A robot hand's five base joints are pulled shut by cables, and each needs a spring that opens it again and keeps the cable taut: 1,000 a year. Only a slot 1.4 mm wide is free for it, from x = -5.3 to -3.9 mm along the joint's pin, 8.2 mm in radius, or 7.7 in the thumb; inside it turns a 6 mm arbor, fixed to the finger, with a 0.5 mm slot across, and the fixed fork below has a 1.3 mm hole at x = -4.6, 6.6 mm behind the axis, which runs from the slot's floor to 11.5 mm below the axis. Wanted are 15 to 25 N mm in the open joint and no more than 40 N mm after 90° of bend, for a life of many closings in grease.

In a slot 1.4 mm wide a coil of round wire has no room for more than a turn or two, so the turns have to lie inside one another. I wind a flat spiral from spring strip, 1.2 mm wide and 0.4 mm thick, and harden it.

Its half turns shrink evenly from 6.6 to 4.2 mm radius, nearly five and a half turns in the open joint. About 200 mm of strip gives 0.115 N mm a degree. With 175° of preload that is 20 N mm open and 31 N mm at 90°, where 6 x 31 / (1.2 x 0.4²) makes 970 MPa in plain bending.

The program draws the spring as it sits in the index finger at 18° of bend, already wound up. Made to that shape it would be slack there, and give only 8 N mm at 90°. It must be wound and hardened to its free shape: about five turns, from 7.3 down to 4.5 mm radius.

In the open joint the turns lie at 0.48 mm pitch, which leaves only 0.08 mm between them. They touch in use, and grease takes care of that. The outer end is a straight leg, 11 mm long, for the fork's hole; the inner end is a small hook that drops into the arbor's slot.

The part in CadQuery (millimetres):

```python
"""Index knuckle spring, drawn wound up in its joint at 18 degrees of bend, not in the free shape to which it is made. It opens a base joint and keeps its ropes taut. It gives 20 N mm in the open joint and 31 in the fist; its turns touch, and are greased."""

import math
import cadquery as cq

DWELL = 42  # a free knuckle waits at this angle while its tip folds; the thumb's base waits at THUMB_BASE
FINGERS = {
    "index": (31.2, 123, 2, 18, 0),
    "middle": (7.4, 128, 2, DWELL, 100),
    "ring": (-14.9, 120.5, -2, DWELL, 100),
    "little": (-36, 115.5, -5, DWELL, 0),
}
THUMB_BASE = 56
THUMB_TIP = 70
STRIP_T = 0.4
STRIP_W = 1.2
SPIRAL_X = -4.6
SPIRAL_R = 6.6
SPIRAL_INNER_R = 4.2
SPIRAL_HALVES = 10
SPIRAL_LEG = 11
HOOK_R = 1
HOOK_L = 1.3


def spiral_bends(bend):
    """Radius and angle of each bend from the outer leg to the hook, with the base joint closed by `bend`."""
    *radii, last = (SPIRAL_R - k * (SPIRAL_R - SPIRAL_INNER_R) / SPIRAL_HALVES for k in range(SPIRAL_HALVES + 1))
    early = math.degrees(math.asin(HOOK_R / (last - HOOK_R)))
    return [*((r, 180) for r in radii), (last, 180 - early + bend), (HOOK_R, 90 + early)]


def strip_side(bend, offset):
    """Points along one side of the strip, `offset` outward of its middle: leg, then middle and end of each bend, then tip."""
    points = [(SPIRAL_R + offset, -SPIRAL_LEG), (SPIRAL_R + offset, 0)]
    y, z, turned = SPIRAL_R, 0, 0
    for radius, angle in spiral_bends(bend):
        start = math.radians(turned)
        cy, cz = y - radius * math.cos(start), z - radius * math.sin(start)
        for a in (math.radians(turned + angle / 2), math.radians(turned + angle)):
            points.append((cy + (radius + offset) * math.cos(a), cz + (radius + offset) * math.sin(a)))
        turned += angle
        end = math.radians(turned)
        y, z = cy + radius * math.cos(end), cz + radius * math.sin(end)
    end = math.radians(turned)
    points.append((points[-1][0] - HOOK_L * math.sin(end), points[-1][1] + HOOK_L * math.cos(end)))
    return points


BENDS = [f[3:] for f in FINGERS.values()] + [(THUMB_BASE, THUMB_TIP)]
bend = BENDS[0][0]

outer = strip_side(bend, STRIP_T / 2)
inner = strip_side(bend, -STRIP_T / 2)

# out along the outer side, back along the inner one
spring = cq.Workplane("YZ", origin=(SPIRAL_X, 0, 0)).moveTo(*outer[0])
spring = spring.lineTo(*outer[1])
for middle, end in zip(outer[2:-1:2], outer[3:-1:2]):
    spring = spring.threePointArc(middle, end)
spring = spring.lineTo(*outer[-1]).lineTo(*inner[-1])

back = inner[::-1]
spring = spring.lineTo(*back[1])
for middle, end in zip(back[2:-1:2], back[3:-1:2]):
    spring = spring.threePointArc(middle, end)
spring = spring.lineTo(*back[-1]).close().extrude(STRIP_W / 2, both=True)

result = spring
```
